The pivot of these pruning shears is closed on top by a cap that keeps the blade on its stud. Measure from the stud's shoulder, which is 7.95 mm across and stands 0.05 mm above the blade; an M5 thread rises from it and ends 7 mm above it. The blade has an 8 mm bore. Over it lies a plastic boss, 3.5 mm thick and 22.6 mm across, with a 12.3 mm hole. The cap must hold the blade down without ever clamping the boss, and is tightened on the shoulder to 5 N·m before the tool is put together. It is the part that the buyer sees first, and it is used in the wet. Quantity: 200,000 a year.

If the cap pressed on the boss, the plastic would creep and the pivot would loosen. So the cap has a steel neck that goes through the boss and seats on the shoulder. The neck is 12 mm across, wider than the blade's bore, so its rim retains the blade. Its length of 3.7 mm leaves the dome 0.25 mm clear of the boss.

The dome is 18.5 mm across and 3.3 mm high, and covers the boss's hole with a low, smooth top. The thread goes right through, and the stud's end fills it flush with the dome. Two flats 10 mm apart on the neck take a spanner during assembly and disappear inside the boss afterwards.

It is cold formed like a nut from C10C, flats included, then pierced and tapped. Neck and dome together give the M5 thread about 6.5 mm, more than one diameter. A black zinc flake coating protects it from rust.

The model, in CadQuery:

```python
"""Pivot cap. A domed nut. The dome's underside is z = 0; the neck seats on the stud's shoulder at z = -NECK_H.
TOP and SHEAR are heights above the middle plane of the handles."""

import cadquery as cq

TOP = 8  # flat faces of the handles' heads
SHEAR = 1.5  # the plane in which blade and hook slide
BLADE_T = 3
BLADE_CEILING = SHEAR + BLADE_T
THREAD = 5
CAP_D, CAP_H = 18.5, 3.3
CAP_DOME = [(CAP_D / 2, 1), (6.5, 2.5), (3.4, CAP_H)]
NECK_D = 12
NECK_AF = 10
DOME_GAP = 0.2
CAP_SINK_D = 6
BOSS_T = TOP - BLADE_CEILING
NECK_H = BOSS_T + DOME_GAP


def flatted(diameter, across_flats, height):
    """A round with two flats, which face along y."""
    flats = cq.Workplane("XY").rect(2 * diameter, across_flats).extrude(height)
    return cq.Workplane("XY").circle(diameter / 2).extrude(height).intersect(flats)


cap = (
    cq.Workplane("XZ")
    .moveTo(*CAP_DOME[0])
    .threePointArc(CAP_DOME[1], CAP_DOME[2])
    .lineTo(0, CAP_H)
    .lineTo(0, 0)
    .lineTo(CAP_D / 2, 0)
    .close()
    .revolve(360, (0, 0, 0), (0, 1, 0))
    .union(flatted(NECK_D, NECK_AF, -NECK_H))
    .faces("<Z")
    .workplane(origin=(0, 0, -NECK_H))
    .cskHole(THREAD, CAP_SINK_D, 90)
)

result = cap
```
